A bought orbital sander has to hang beside the slide that presses it on the work, and this piece grips it, so that it can be changed with one key. With the sander's axis and the top of its 72 mm shoulder as datum, its plastic neck is 66 mm across and straight for 28 mm; the slide's mounting block, 40 mm wide, faces down at 24 mm height, and two M5 x 80 screws go up into it at x -26.5 mm, y -56 and -84 mm, where 12 mm of thread starts 60 mm above that face. The sander shakes at 10,000 rpm, a knock pushes it up with 290 N, and the yearly need is 4,000.

A plastic neck wants an even grip, so a split ring closes round it. One M6 screw draws a 2 mm slit together, which can take up to 2 / π = 0.6 mm off the diameter. The ring stands on the sander's shoulder, so an upward knock doesn't depend on friction.

The ring is 24 mm high, which fills the space up to the mounting block, and 13.5 mm thick. A tongue of 40 mm, as wide as the block, runs out to the two M5 screws. Its outer edge is tangent to the ring, so there is no notch on that side.

The screws' heads sink 14 mm into the underside. That leaves 10 mm under the head and 10 mm of thread in use. At the nearer screw the knock gives 290 × 56 / (30 × 24² / 6) = 6 MPa.

Ring, ears and tongue share one outline, so the clamp is milled from 6061 plate, cross-drilled, slit and anodised.

CAD program (CadQuery, mm):

```python
"""Sander clamp."""

import math

import cadquery as cq

LEAD_IN = 0.5
CLEAR = {2.5: 2.9, 3: 3.4, 4: 4.5, 5: 5.5, 6: 6.6, 8: 9}
ADAPTER_L = 18
BLOCK_L = 29
RAIL = 45
SLIDE_Y = -70
SLIDE_T = 45
PLATE_T = 12
RISER = 40
RISER_PITCH = 28
CLAMP_T, CLAMP_D, CLAMP_EAR, CLAMP_EAR_W, CLAMP_SLIT, CLAMP_SCREW_X, CLAMP_TONGUE_L, CLAMP_SEAT = 24, 93, 70, 28, 2, 57, 115, 14
SANDER_NECK = 66
SANDER_X = -100
RAIL_X = -ADAPTER_L - BLOCK_L - RAIL / 2
SLIDE_X = RAIL_X - RAIL / 2 - PLATE_T - SLIDE_T / 2
CLAMP_BOLTS = [(SLIDE_X - SANDER_X, SLIDE_Y + way * RISER_PITCH / 2) for way in (1, -1)]


def clamp_outline():
    r = CLAMP_D / 2
    ear_y = CLAMP_EAR_W / 2
    ear_x = math.sqrt(r**2 - ear_y**2)  # where the ear meets the ring
    far_x = SLIDE_X - SANDER_X - RISER / 2
    near_x = SLIDE_X - SANDER_X + RISER / 2
    near_y = -math.sqrt(r**2 - near_x**2)  # where the tongue meets the ring
    return (
        cq.Workplane("XY")
        .moveTo(far_x, 0)  # the tongue's far side runs smoothly into the ring
        .lineTo(far_x, -CLAMP_TONGUE_L)
        .lineTo(near_x, -CLAMP_TONGUE_L)
        .lineTo(near_x, near_y)
        .threePointArc((r * math.sqrt(0.5), -r * math.sqrt(0.5)), (ear_x, -ear_y))
        .lineTo(CLAMP_EAR, -ear_y)
        .lineTo(CLAMP_EAR, ear_y)
        .lineTo(ear_x, ear_y)
        .threePointArc((0, r), (far_x, 0))
        .close()
    )


piece = (
    clamp_outline()
    .extrude(CLAMP_T)
    .edges("|Z")
    .filter(lambda e: abs(e.Center().y) > 1)
    .fillet(7)
)
piece = piece.faces(">Z").workplane(origin=(0, 0, 0)).hole(SANDER_NECK)
piece = (
    piece.faces("<Z")
    .edges("%CIRCLE")
    .filter(lambda e: abs(e.radius() - SANDER_NECK / 2) < 0.01)
    .chamfer(LEAD_IN)
)

bolts = cq.Workplane("XY").pushPoints(CLAMP_BOLTS)
piece = piece.cut(bolts.circle(CLEAR[5] / 2).extrude(CLAMP_T))
piece = piece.cut(bolts.circle(5).extrude(CLAMP_SEAT))

screw = cq.Workplane("XZ", origin=(CLAMP_SCREW_X, 0, CLAMP_T / 2))
piece = piece.cut(screw.circle(CLEAR[6] / 2).extrude(-CLAMP_EAR_W / 2))
piece = piece.cut(screw.circle(3).extrude(CLAMP_EAR_W / 2))

piece = piece.cut(
    cq.Workplane("XY").box(CLAMP_EAR, CLAMP_SLIT, CLAMP_T, centered=(False, True, False))
)

result = piece
```
